Please design the upper skin of a drone's right wing, from x 68 to x 1,314 mm; x is measured from the aircraft's middle and y back from the inboard leading edge.

The section is NACA 2412, with a trailing edge 2.4 thick. The chord is 250 out to x 654, then tapers to 185 at x 1,500, where the leading edge lies 12 further back. The skin ends at the control surfaces. Their hinge is at y 198 as far as x 649; from x 654 it runs from y 214 to y 173 at the outer end. Keep 0.6 ahead of it.

The lower skin meets yours at the leading edge and, with 0.4 mm of hinge cloth between, along the hinge. Inside the leading edge lie 3 mm dowels, glued to both skins. Root and tip reach 12 inside. Ribs stand at x 230, 430, 630, 870 and 1,090, and three stringers back the inner half. At 4 g the air load is about 540 Pa. The wing stands in full sun and at -10 °C. Forty a year.

A long, shallow, smooth shell, forty times a year, suits vacuum forming over a plug. I choose ASA because it stands sunlight. At 1.05 mm the skin weighs about 0.28 kg; the ribs and stringers, not its thickness, keep it in shape under 540 Pa.

It must not end in a raw edge at the hinge. The sheet turns down there through a 3 mm corner into a rear wall, which stiffens the edge and gives the control surface a clean face to move against. The wall leans by 4 degrees so that the skin comes off its plug. It stops 0.2 mm above the chord plane, which is half the cloth's thickness, so both skins close on the cloth. No cloth lies at the leading edge, where the same height would leave a slot of 0.4 mm between the skins. There this skin runs on to 0.05 mm below the chord plane; the lower one stops 0.2 mm below it, which leaves a glue line of 0.15 mm. That joint is filled with adhesive over the dowels and smoothed before the wing is painted.

Between x 649 and 654 the wall steps back from one hinge line to the other. The outer wing has a raised panel, 377 by 82 mm and 0.6 high, with a narrower strip on it. The skin is hollow under both, and ribs that follow the plain section do not reach it: with the 0.15 mm glue line, 0.75 mm stays open under the panel and 1.35 mm under the strip. I therefore ask the ribs' designer to raise those at x 870 and 1,090 by 0.6 mm from y 81 to 161, and the one at x 1,090 by 1.2 mm from y 116 to 144, or they do not hold the skin there.

Ribs and stringers should be of the same plastic, because this skin changes length by about 0.12 mm for each degree.

CAD program (CadQuery, mm):

```python
"""Upper skin right. x runs outboard from the aircraft's middle, y forward from the inboard leading edge (so the brief's y is negative here), z up from the chord plane."""

from math import cos, radians, sin, sqrt, tan
import cadquery as cq

BOND = 0.15
ROOT_X, KINK_X, SKIN_END_X, TIP_X = 66, 654, 1314, 1500
ROOT_CHORD = 250
TIP_CHORD = 185
TIP_SWEEP = 12
WING_FOIL = (0.12, 0.02)  # thickness and camber, of the chord
EDGE_HALF = 1.2  # half the trailing edge's thickness
SKIN, SKIN_CORNER, SKIN_DRAFT = 1.05, 3, 4  # the formed skins end in a round, drafted wall at the hinge
CLOTH = 0.4
HINGE_GAP = 0.6  # from the hinge axis to the faces on either side
ROOT_GAP = 0.2
ROOT_PLATE = 2
SKIN_START_X = ROOT_X + ROOT_GAP + ROOT_PLATE
FLAP_X = (88, 648)
FLAP_CHORD = 52
AILERON_CHORD = 36
PANELS, PANEL_RISE = (((848, 1225), (-80, -162)), ((885, 1215), (-115, -145))), 0.6  # raised panel on the outer wing, and the strip along it


def box(x, y, z):
    """A block between two values on each axis."""
    size = [abs(b - a) for a, b in (x, y, z)]
    return cq.Workplane("XY", origin=(min(x), min(y), min(z))).box(*size, centered=False)


def wing_station(x):
    """Leading edge and chord of the wing."""
    out = max(x - KINK_X, 0) / (TIP_X - KINK_X)
    return -TIP_SWEEP * out, ROOT_CHORD + (TIP_CHORD - ROOT_CHORD) * out


def foil(station, s, inset=0.0):
    """The point (y, z) of a NACA four-digit section at s of its chord, on the upper side, inset from the surface."""
    leading, chord = station
    thick, camber = WING_FOIL

    def surface(u):
        half = 5 * thick * (0.2969 * sqrt(u) - 0.126 * u - 0.3516 * u**2 + 0.2843 * u**3 - 0.1036 * u**4)
        mean = camber * (1 - ((u - 0.4) / (0.4 if u < 0.4 else 0.6)) ** 2)
        return cq.Vector(leading - u * chord, (mean + half) * chord + EDGE_HALF * u)

    along = (surface(s + 1e-9) - surface(s)).normalized()
    return surface(s) - cq.Vector(along.y, -along.x) * inset


def share(station, y):
    """How far back on the chord y lies."""
    leading, chord = station
    return (leading - y) / chord


def foil_points(station, first, last, inset):
    steps = [(sqrt(first) + (sqrt(last) - sqrt(first)) * k / 16) ** 2 for k in range(17)]
    return [foil(station, s, inset) for s in steps]


def hinge_y(x):
    """The hinge line of flap and aileron."""
    leading, chord = wing_station(x)
    return leading - chord + (AILERON_CHORD if x >= KINK_X else FLAP_CHORD)


def skin_section(x, inset, foot, shift=0.0):
    """The skin's section, from the leading edge over the corner of the rear wall down to the foot."""
    station, wall, lean = wing_station(x), hinge_y(x) + HINGE_GAP, radians(SKIN_DRAFT)
    s = share(station, wall)
    for _ in range(6):
        centre = foil(station, s, SKIN_CORNER)
        s += (centre.x - wall - abs(centre.y) * tan(lean) - SKIN_CORNER / cos(lean)) / station[1]
    points, r = foil_points(station, 2e-4, s, inset), SKIN_CORNER - inset
    start, end = points[-1], centre + cq.Vector(-cos(lean), sin(lean)) * r
    middle = centre + (start + end - centre * 2).normalized() * r
    rear, front = (p.x + way * (p.y - foot) * tan(lean) for p, way in ((end, -1), (points[0], 1)))
    return (
        cq.Workplane("YZ", origin=(x + shift, 0, 0))
        .spline(points, parameters=list(range(17)))
        .threePointArc(middle, end)
        .lineTo(rear, foot)
        .lineTo(front, foot)
        .close()
        .val()
    )


def skin_body(inset=0.0, foot=CLOTH / 2, past=0.0):
    """What the wing skin encloses, with its raised panel."""
    stations = ((SKIN_START_X - past, 0), (FLAP_X[1] + 1, 0.5 * inset), (KINK_X, 0.5 * inset), (SKIN_END_X + past, 0))
    wing = cq.Workplane(obj=cq.Solid.makeLoft([skin_section(x, inset, foot, shift) for x, shift in stations], True))
    body = wing
    for step, (x, y) in enumerate(PANELS, 1):
        area = box((x[0] + inset / 2, x[1] - inset / 2), (y[0] - inset / 2, y[1] + inset / 2), (4, 30))
        body = body.union(wing.translate((0, 0, step * PANEL_RISE)).intersect(area))
    return body


result = (
    skin_body(foot=BOND - CLOTH / 2)  # the leading edge ends a glue line from the other skin
    .cut(skin_body(SKIN, -1.5, 1))
    .cut(box((0, TIP_X), (-ROOT_CHORD, -ROOT_CHORD / 2), (-1, CLOTH / 2)))  # the rear wall ends on the hinge cloth
)
```
